- Job: covers the electronics of a palm-sized quadcopter and fixes the height and place of its four motors.
- Datum: centre of the circuit board's top face, z up, rear at +y. The board is an X with a 20 mm waist and 9.4 mm rings.
- Motors: 6.0 dia. cans at radius 22.5 on the diagonals, pushed in from below, tops at z 3.6. Stall torque 0.5 mN·m, lift about 0.045 N each.
- Propeller hubs: 3 dia., reaching down to z 4.1; blades sweep above z 6.3.
- Screws: 1.2 mm tapping, from below at radius 14.7 on the diagonals, tips at z 2.25.
- Lower shell: a bar crosses each outward diagonal at inner radius 4.8 about the motor axis, underside z 1.0, free over 78°, and must catch here.
- Charge socket at y 7.8: 4.3 wide, 3.4 high, with ears 7.6 wide and 1.4 high, mouth to the rear.
- Crashes and 2 m falls. 500,000 a year.

Moulded ABS suits a light cover that has to grip, hook and take screw threads in one piece. A domed X with a 0.95 mm skin follows the board.

Each arm ends in a stepped collar. Its roof stops the can at z 3.6; the 3.9 mm hole leaves a 1.05 mm ledge over the can and 0.45 mm round the propeller hub. Three ribs bite 0.05 mm into the can and hold it against torque, with a 1 mm ramp so that it enters straight.

A round tab at each tip reaches out 0.25 mm beneath the lower shell's bar, and is sloped below as a lead-in. The arms stay solid round the screws, with 0.96 mm pilot holes 2.65 mm deep. A low hood covers the socket's ears, and a slot leaves its mouth open. Everything draws along z, so the mould needs no slides. The gate mark sits in a dimple at the crown.

The part in build123d (millimetres):

```python
"""Canopy."""

import math
from build123d import *

UP = (Align.CENTER, Align.CENTER, Align.MIN)
DOWN = (Align.CENTER, Align.CENTER, Align.MAX)
ARM = 22.5
ARM_ANGLES = (45, 135, 225, 315)
BOARD_Z, BOARD_T = 9.7, 0.8
DECK = BOARD_Z + BOARD_T
WAIST = 10
RING_R = 4.7
SKIN = 0.95
SCREW_AT, SCREW_D, SCREW_L, SCREW_Z = 14.7, 1.2, 4, BOARD_Z - SKIN
MOTOR_D = 6
MOTOR_L = 12
MOTOR_Z = 2.1
BITE = 0.05  # how far the ribs in a collar stand into the motor's can
SEAT_R = MOTOR_D / 2 + 0.05
LEAD_IN = 0.5
CANOPY_ROWS = [(0, WAIST, 20, 2.8), (2.4, 9.4, 19.6, 1.7), (2.9, 8.5, 21.2, 1.4), (3.3, 8, 13.2, 1.1), (4.1, 5.4, 6.7, 0.8), (4.2, 3.6, 3, 1.8), (4.4, 1.1, 0.8, 0.6)]
COLLAR_R, COLLAR_STEP, COLLAR_HOLE, BLEND = 3.8, 2.4, 3.9, 1
COLLAR_H = MOTOR_Z + MOTOR_L + SKIN - DECK
TAB_SPAN, TAB_H, TAB_R, PIP_D = 40, 0.8, 5.05, 0.8
SOCKET_Y = 7.8
SOCKET_W = 4.3
SOCKET_L = 4.2
SOCKET_EARS = 7.6
EAR_H = 1.4


def polar(radius, angle, z=0):
    return Vector(radius * math.cos(math.radians(angle)), radius * math.sin(math.radians(angle)), z)


def star(z, waist, reach, radius):
    """One level of an X-shaped shell: four hollow flanks and the four round ends of the arms, each as the poles of a cubic."""
    k, m = reach / math.sqrt(2), waist - radius
    flank = (2 * k * k - m * m) / (2 * (k - m))
    p = Vector(k, k, z) + Vector(-k, flank - k).normalized() * radius
    quarter = []
    for arc in (Edge.make_three_point_arc((p.Y, p.X, z), polar(reach + radius, 45, z), p), Edge.make_three_point_arc(p, (0, waist, z), (-p.X, p.Y, z))):
        handle = 4 / 3 * arc.radius * math.tan(arc.length / arc.radius / 4)
        quarter.append([arc @ 0, arc @ 0 + arc % 0 * handle, arc @ 1 - arc % 1 * handle, arc @ 1])
    return [[pole.rotate(Axis.Z, turn) for pole in poles] for turn in (0, 90, 180, 270) for poles in quarter]


def star_body(rows, inset, z, way):
    """The solid that the levels shape, from the height z upward (way 1) or downward (-1), lying inset under the skin."""
    levels = []
    for k, (height, waist, reach, radius) in enumerate(rows):
        across, down = inset * (1 - (k / 6) ** 2), inset * min(1, 0.45 * k)
        levels.append(star(z + way * (height - down), waist - across, reach, max(radius - across, 0.5)))
    sides = [Face.make_bezier_surface([level[k] for level in levels]) for k in range(8)]
    ends = [Face(Wire([Edge.make_bezier(*poles) for poles in level])) for level in (levels[0], levels[-1])]
    return Solid(Shell(sides + ends)).fix()


def arms():
    return PolarLocations(ARM, 4, ARM_ANGLES[0])


def collar():
    with BuildPart() as part:
        with BuildSketch(Plane.XZ):
            with BuildLine():
                side = Spline((RING_R, 0), (RING_R - 0.2, 1.4), (COLLAR_R + 0.4, COLLAR_STEP), (COLLAR_R + 0.03, COLLAR_STEP + 0.8), (COLLAR_R - 0.12, COLLAR_H - 0.5), (COLLAR_R - 0.75, COLLAR_H), tangents=((-0.05, 1), (-1, 0.08)))
                Polyline(side @ 1, (0, COLLAR_H), (0, 0), side @ 0)
            make_face()
        revolve(axis=Axis.Z)
    return part.part


def collar_room(more=0):
    with BuildPart() as part:
        with BuildSketch(Plane.XZ):
            Polygon((0, 0), (RING_R - SKIN + more, 0), (RING_R - SKIN - 0.2 + more, 1.3), (SEAT_R + 0.03 + more, COLLAR_STEP), (SEAT_R + more, COLLAR_H - SKIN + more), (0, COLLAR_H - SKIN + more), align=None)
        revolve(axis=Axis.Z)
    return part.part


def crush_rib():
    """One of the three ridges in a collar that grip the motor's can."""
    crest = MOTOR_D / 2 - BITE
    with BuildPart() as part:
        for z, back in ((0, 2 * LEAD_IN), (2 * LEAD_IN, 0), (COLLAR_H, 0)):
            with BuildSketch(Plane.XY.offset(z)):
                Polygon((crest + back, 0), (crest + back + 1, -0.8), (crest + back + 1, 0.8), align=None)
        loft(ruled=True)
    return part.part


def tab():
    """The lip over which the lower shell's bar catches: round like the bar, and sloped underneath as a lead-in."""
    with BuildPart() as part:
        with BuildSketch(Plane.XZ.rotated((0, 0, -TAB_SPAN / 2))):
            Polygon((RING_R - 0.4, 0), (RING_R + 0.05, 0), (TAB_R, TAB_H - 0.3), (TAB_R, TAB_H), (RING_R - 0.4, TAB_H), align=None)
        revolve(axis=Axis.Z, revolution_arc=TAB_SPAN)
    return part.part


with BuildPart() as room:
    add(star_body(CANOPY_ROWS, SKIN, 0, 1))
    with arms():
        add(collar_room())
        with PolarLocations(0, 3):
            add(crush_rib(), mode=Mode.SUBTRACT)
    with PolarLocations(SCREW_AT, 4, ARM_ANGLES[0]):
        Box(2.8, 8, 4, align=UP, mode=Mode.SUBTRACT)
with BuildPart() as part:
    add(star_body(CANOPY_ROWS, 0, 0, 1))
    with arms():
        add(collar())
    fillet([edge for edge in part.edges(Select.NEW) if edge.center().Z > 0.1], BLEND)
    with arms():
        add(tab())
    # Hood over the ears of the charge socket
    with BuildSketch():
        with Locations((0, SOCKET_Y - 0.1)):
            RectangleRounded(SOCKET_EARS + 0.2 + 2 * SKIN, SOCKET_L + 0.4, 0.6)
    extrude(amount=EAR_H + 0.2 + SKIN, taper=3)
    add(room.part, mode=Mode.SUBTRACT)
    with Locations((0, SOCKET_Y + 0.3)):
        Box(SOCKET_EARS + 0.3, SOCKET_L + 1, EAR_H + 0.2, align=UP, mode=Mode.SUBTRACT)
        Box(SOCKET_W + 0.4, SOCKET_L + 1, 6, align=UP, mode=Mode.SUBTRACT)
    with arms():
        Cylinder(COLLAR_HOLE / 2, COLLAR_H + 1, align=UP, mode=Mode.SUBTRACT)
    with PolarLocations(SCREW_AT, 4, ARM_ANGLES[0]):
        Cylinder(0.4 * SCREW_D, SCREW_Z + SCREW_L + 0.4 - DECK, align=UP, mode=Mode.SUBTRACT)
    with Locations((0, 0, CANOPY_ROWS[-1][0] + 1.8)):
        Sphere(2, mode=Mode.SUBTRACT)
    # The pip of the gate stands in that dimple
    with Locations((0, 0, COLLAR_H)):
        Cone(PIP_D / 2 + 0.05, PIP_D / 2, 0.4, align=DOWN)

result = part.part
```
